A depth camera watches the floor in front of a driverless truck from under the plate on its mast. Design what holds it. Measure forward from the mast's axis and down from the plate's underside, in mm.

- Camera: 151 wide, 50 high, 30 deep, 330 g. Its centre is 161 forward and 59 down, and it looks forward, 57° below level.
- It has two M4 threads in each end face, 13 either side of the centre along its height.
- The plate's front edge is 157 forward; only a tongue 100 wide reaches further.
- The mast is Ø60. The camera's 5 mm lead comes out of its back and enters the mast 20 down.
- The camera's view must stay free and its aim must not shift when the head is knocked lightly.
- 300 a year, indoors.

The threads are in the camera's ends, so I hold it between two cheeks and join them behind it with a web. That is one piece of 2.66 mm S235, cut by laser, folded twice and welded under the plate.

The cheeks are 151.8 ± 0.5 apart inside. They meet the plate from the web forward to 153, just behind its front edge, since the tongue is too narrow for them. From there they reach forward and down to the camera. Their outline follows its tilted ends and leaves its face free. Two Ø4.5 holes in each cheek set the tilt. An M4 screw has 0.5 of play in them and they are 26 apart, so the camera can sit up to 1.1° off either way; its aim is calibrated once the screws are tight. From then on their grip holds it. At 1.5 N m each screw clamps with 1.9 kN, and at a friction of 0.15 the four, 13 from the centre, resist nearly 15 N m, and over 9 where the gap is widest. A knock of 100 N on the camera's edge brings 3.

A gap of the camera's own width, 151, would leave nothing for paint or for the error of two folds; at its narrowest, 151.3, this one still leaves 0.3 for paint. The screws draw the cheeks in against the camera, each by 0.65 at most. Reckoned as a strip 65 wide and 50 long that is pressed flat, a cheek takes 1.3 kN of its two screws' 3.8 for that. The 2.5 left at each end give the 9 N m.

The web stands 102 forward of the mast's axis and is 46 high. It keeps the cheeks from spreading and gives the weld a third side. A slot of 106 x 14, centred 20 down, lets the lead run straight back to its hole in the mast. A Ø9 hole lies beside the slot.

The part in build123d (millimetres):

```python
"""Camera bracket. x runs to the right as one faces the camera, y backward and z up from the floor; the mast's axis stands at x = 0, y = 57, and the plate's underside is z = 1858."""

import math
from build123d import *

def polar(radius, angle, centre=(0, 0)):
    return (centre[0] + radius * math.cos(math.radians(angle)), centre[1] + radius * math.sin(math.radians(angle)))


def bearing(a, b):
    return math.degrees(math.atan2(b[1] - a[1], b[0] - a[0]))


T3 = 2.66
T5 = 4.76
T6 = 6.35
BEND_R = {T3: 3, T5: 5, T6: 8}
CLEAR = {3: 3.4, 4: 4.5, 5: 5.5, 6: 6.6, 8: 9}
SIDES = (1, -1)  # right, left
HEAD_Z = 1858
POLE_PORTS = [(1390, -90), (1838, -90), (1842, 0), (1842, 180)]  # height, direction
CAMERA, CAMERA_AT, CAMERA_TILT, CAMERA_WEB_Y = (151, 50, 30), (-104, 1799), 33, -45
CAMERA_CHEEK = [(-96, HEAD_Z, 0), (-119, 1811, 7), (-94, 1788, 7), (-66, 1797, 7), (-55, 1812, 0), (CAMERA_WEB_Y + 5, 1812, 0), (CAMERA_WEB_Y + 5, HEAD_Z, 0)]
CAMERA_SCREWS_AT = (-13, 13)
CAMERA_GAP = 151.8  # +-0.5, between the cheeks: room for paint and folding error; the screws draw the cheeks in
CAMERA_SLOT, CAMERA_HOLE_X, CAMERA_HOLE_D = (106, 14), -62, 9  # in the bracket's web
DOWN = (Align.CENTER, Align.CENTER, Align.MAX)


def facing_up(edges):
    face = Face(Wire.combine(edges)[0])
    return face if face.normal_at().Z > 0 else -face


def belt(circles):
    """The face that a belt encloses when it runs anticlockwise round circles (x, y, radius); a negative radius lies outside."""
    normals = [bearing(a, b) - math.degrees(math.acos((a[2] - b[2]) / math.dist(a[:2], b[:2]))) for a, b in zip(circles, circles[1:] + circles[:1])]
    edges = []
    for k, (circle, following) in enumerate(zip(circles, circles[1:] + circles[:1])):
        if circle[2]:
            way = math.copysign(1, circle[2])
            turn = way * (way * (normals[k] - normals[k - 1]) % 360)
            edges.append(Edge.make_three_point_arc(*(polar(circle[2], normals[k - 1] + turn * share, circle) for share in (0, 0.5, 1))))
        edges.append(Edge.make_line(polar(circle[2], normals[k], circle), polar(following[2], normals[k], following)))
    return facing_up(edges)


def walk(start, heading, steps, left=0):
    """Edges of a path of straights (a length) and bends (radius, angle; + turns left), shifted to its left."""
    at, edges = polar(left, heading + 90, start), []
    for step in steps:
        if isinstance(step, tuple):
            turn = math.copysign(90, step[1])
            radius = step[0] - math.copysign(1, step[1]) * left
            centre = polar(radius, heading + turn, at)
            middle, end = (polar(radius, heading - turn + step[1] * share, centre) for share in (0.5, 1))
            edges.append(Edge.make_three_point_arc(at, middle, end))
            heading += step[1]
        else:
            end = polar(step, heading, at)
            edges.append(Edge.make_line(at, end))
        at = end
    return edges


def strip(path, thick, left=0):
    """The section of a bent strip that lies to the left of the path (start, heading, steps)."""
    a, b = walk(*path, left), walk(*path, left + thick)
    return facing_up([*a, *b, Edge.make_line(a[0] @ 0, b[0] @ 0), Edge.make_line(a[-1] @ 1, b[-1] @ 1)])


def folded(points, thick):
    """The section of a sheet that is folded at the points and lies to their left."""
    steps, used = [], 0
    for a, b, c in zip(points, points[1:], points[2:]):
        turn = (bearing(b, c) - bearing(a, b) + 180) % 360 - 180
        radius = BEND_R[thick] + thick * (turn > 0)
        setback = radius * math.tan(math.radians(abs(turn) / 2))
        steps += [math.dist(a, b) - used - setback, (radius, turn)]
        used = setback
    return strip((points[0], bearing(*points[:2]), [*steps, math.dist(*points[-2:]) - used]), thick)


def hole(d, depth):
    Cylinder(d / 2, depth, align=DOWN, mode=Mode.SUBTRACT)


def frontal(y, point=(0, 0)):
    """For pieces drawn in (x, z); their z runs toward -y."""
    return Location(Plane((point[0], y, point[1]), x_dir=(1, 0, 0), z_dir=(0, -1, 0)))


CAMERA_PLACE = Pos(0, *CAMERA_AT) * Rot(180 - CAMERA_TILT, 0, 0)  # it looks along its z
CAMERA_THREADS = [Pos(side * CAMERA[0] / 2, y, 0) * Rot(0, side * 90, 0) for side in SIDES for y in CAMERA_SCREWS_AT]

half = CAMERA_GAP / 2 + T3
with BuildPart() as bracket:
    with BuildSketch(Plane.XY.offset(HEAD_Z)):
        add(folded([(half, -140), (half, CAMERA_WEB_Y), (-half, CAMERA_WEB_Y), (-half, -140)], T3))
    extrude(amount=-90)
    extrude(Plane.YZ * belt(CAMERA_CHEEK), half, both=True, mode=Mode.INTERSECT)
    with Locations(*[CAMERA_PLACE * place * Pos(0, 0, half - CAMERA[0] / 2) for place in CAMERA_THREADS]):  # from the cheeks' outer faces
        hole(CLEAR[4], T3)
    with BuildSketch(Plane(frontal(CAMERA_WEB_Y, (0, POLE_PORTS[1][0])))):
        RectangleRounded(*CAMERA_SLOT, 4)
        with Locations((CAMERA_HOLE_X, 0)):
            Circle(CAMERA_HOLE_D / 2)
    extrude(amount=T3, mode=Mode.SUBTRACT)

result = bracket.part
```
